This is the visible base of a desk automaton, 300 a year for dry rooms, at most 180 by 120 mm, with its top 66 mm above the table; measured from its centre (y rearward) and the table, it hides a drive that sweeps 79 mm wide, y −58 to 24 and z 7 to 61. The drive hangs on screws at x −12, y −54 and −2 through the top and at x ±19.5, y 31 from below at z 46, and carries a 50 N hand load; its screw ears reach back to y 34.5 just below z 46, and between them a tongue 24.5 mm wide reaches y 28 at z 46 to 61; 3.5 mm square rods rise at y −18.3 and 8.5, swinging within 15 and 8 mm, and wires rise at x ±38, y −36, swinging within 30 mm. A board 45 mm wide, y 35 to 72.7, has its upper face at z 46 and screws at x ±19.5, y 41.5 and 65; it needs a 6.7 mm button shank above it at y 41.5, a rear USB-C opening with room for the plug, a 3 mm light pipe beside that, and a screwed cover 152 by 91 by 3 mm below, which stands on 2 mm pads and has its screws at x ±20, y −70.5 and x ±37, y 46. Below the board, a cell on its tape takes x −29 to −23, y 25.75 to 62.25 and z 11.5 to 36.5.

The base is seen and touched, so it is solid beech, routed from below, above and behind. At 300 a year that needs no tooling beyond fixtures.

Hollowing leaves a 5 mm top and 7.5 mm side walls round an 85 by 87 mm room. The room's corners are 10 mm in radius, which suits a stout cutter at that depth. Behind it the bay stops at z 46 and forms a ledge on each side for the board and drive screws. A 25 mm channel between the ledges runs on up to the ceiling and gives the switch its height.

The rod slots are 5 mm wide and the wire slots 3.8 mm, with corners of 1.1 mm radius that a small cutter can reach through 5 mm of wood.

At the back, a 13 by 7.5 mm relief takes the plug's overmould and leaves a 1 mm lip round the 9.6 by 3.9 mm opening. An 8 mm radius softens the top edge.

The part in CadQuery (millimetres):

```python
"""Base."""

import cadquery as cq

BASE_L, BASE_W, BASE_R = 160, 100, 32
TOP, TOP_EDGE, FOOT_EDGE = 66, 8, 2
PAD_H = 2
CEILING = 61
ROOM_W, ROOM_FRONT, ROOM_BACK, ROOM_R = 85, -63, 24, 10  # room for the drive
BAY_W, BAY_BACK, BAY_R, LEDGE, CHANNEL_W = 58, 73, 7.5, 46, 25  # bay for cell and board
COVER_L, COVER_W, COVER_R, COVER_T, COVER_PLAY = 152, 91, 28, 3, 0.3
COVER_SCREWS = [(x * side, y) for x, y in ((20, -70.5), (37, 46)) for side in (1, -1)]
WIRE_SLOT_X, WIRE_SLOT_Y, WIRE_SLOT_L, WIRE_SLOT_W = 38, -36, 30, 3.8
ROD_SLOT_W, ROD_SLOTS = 5, [(-18.3, 15.5), (8.5, 8)]  # middle and length
SLOT_R = 1.1  # the cutter's radius in square slots
WALL_X, TOP_SCREWS = -12, (-54, -2)
TOP_HOLE = 2.2
TOP_SINK = 4.2
COVER_PILOT, BOARD_PILOT = (1.8, 11), (1.5, 10)  # diameter and depth
BUTTON_Y = 41.5
BUTTON_HOLE = 7
LIGHT_X, LIGHT_Z, LIGHT_D, LIGHT_L = 9.5, 2.5, 3, 13  # a light pipe brings the charging lamp out beside the socket
USB_OPENING, USB_RELIEF, USB_LIP, USB_CORNER = (9.6, 3.9), (13, 7.5), 1, 1.6  # USB-C socket and plug overmould
USB_CUTS = [(USB_RELIEF, BASE_L / 2 - BAY_BACK - USB_LIP), (USB_OPENING, BASE_L / 2 - BAY_BACK + 2)]
ROOMS = [(ROOM_W, ROOM_FRONT, ROOM_BACK, CEILING, ROOM_R), (BAY_W, ROOM_BACK - ROOM_R, BAY_BACK, LEDGE, BAY_R), (CHANNEL_W, ROOM_BACK - ROOM_R, BAY_BACK, CEILING, BAY_R)]
TOP_SLOTS = [*[(side * WIRE_SLOT_X, WIRE_SLOT_Y, WIRE_SLOT_W, WIRE_SLOT_L) for side in (1, -1)], *[(0, y, ROD_SLOT_W, long) for y, long in ROD_SLOTS]]
EAR_X = 19.5
EAR_Y = 31
EAR_SCREWS = [(EAR_X * side, EAR_Y) for side in (1, -1)]
BOARD_SCREWS = [(EAR_X * side, y) for y in (41.5, 65) for side in (1, -1)]
USB_H = 3.26
GLUE = 0.1


def rounded_block(plane, origin, wide, long, corner, height):
    """A block with rounded corners, raised from the middle of its rectangle."""
    outline = cq.Sketch().rect(wide, long).vertices().fillet(corner)
    return cq.Workplane(plane, origin=origin).placeSketch(outline).extrude(height)


base = rounded_block("XY", (0, 0, PAD_H), BASE_W, BASE_L, BASE_R, TOP - PAD_H)
base = base.faces(">Z").edges().fillet(TOP_EDGE)
base = base.faces("<Z").edges().fillet(FOOT_EDGE)

base = base.cut(
    rounded_block("XY", (0, 0, 0), COVER_W + 2 * COVER_PLAY, COVER_L + 2 * COVER_PLAY, COVER_R + COVER_PLAY, PAD_H + COVER_T)
)
for wide, front, back, up, corner in ROOMS:
    base = base.cut(rounded_block("XY", (0, (front + back) / 2, 0), wide, back - front, corner, up))

for x, y, wide, long in TOP_SLOTS:
    base = base.cut(rounded_block("XY", (x, y, CEILING), wide, long, SLOT_R, TOP - CEILING))
base = base.cut(
    cq.Workplane("XY", origin=(0, BUTTON_Y, CEILING)).circle(BUTTON_HOLE / 2).extrude(TOP - CEILING)
)
base = (
    base.copyWorkplane(cq.Workplane("XY", origin=(0, 0, TOP)))
    .pushPoints([(WALL_X, y) for y in TOP_SCREWS])
    .cskHole(TOP_HOLE, TOP_SINK, 90, depth=TOP - CEILING)
)

for (wide, high), deep in USB_CUTS:
    base = base.cut(rounded_block("XZ", (0, BASE_L / 2, LEDGE + USB_H / 2), wide, high, USB_CORNER, deep))

for spots, z, (d, deep) in ((COVER_SCREWS, PAD_H + COVER_T, COVER_PILOT), (BOARD_SCREWS + EAR_SCREWS, LEDGE, BOARD_PILOT)):
    base = base.cut(cq.Workplane("XY", origin=(0, 0, z)).pushPoints(spots).circle(d / 2).extrude(deep))

base = base.cut(
    cq.Workplane("XZ", origin=(LIGHT_X, BASE_L / 2, LEDGE + LIGHT_Z))
    .circle((LIGHT_D + GLUE) / 2)
    .extrude(LIGHT_L)
)

result = base
```
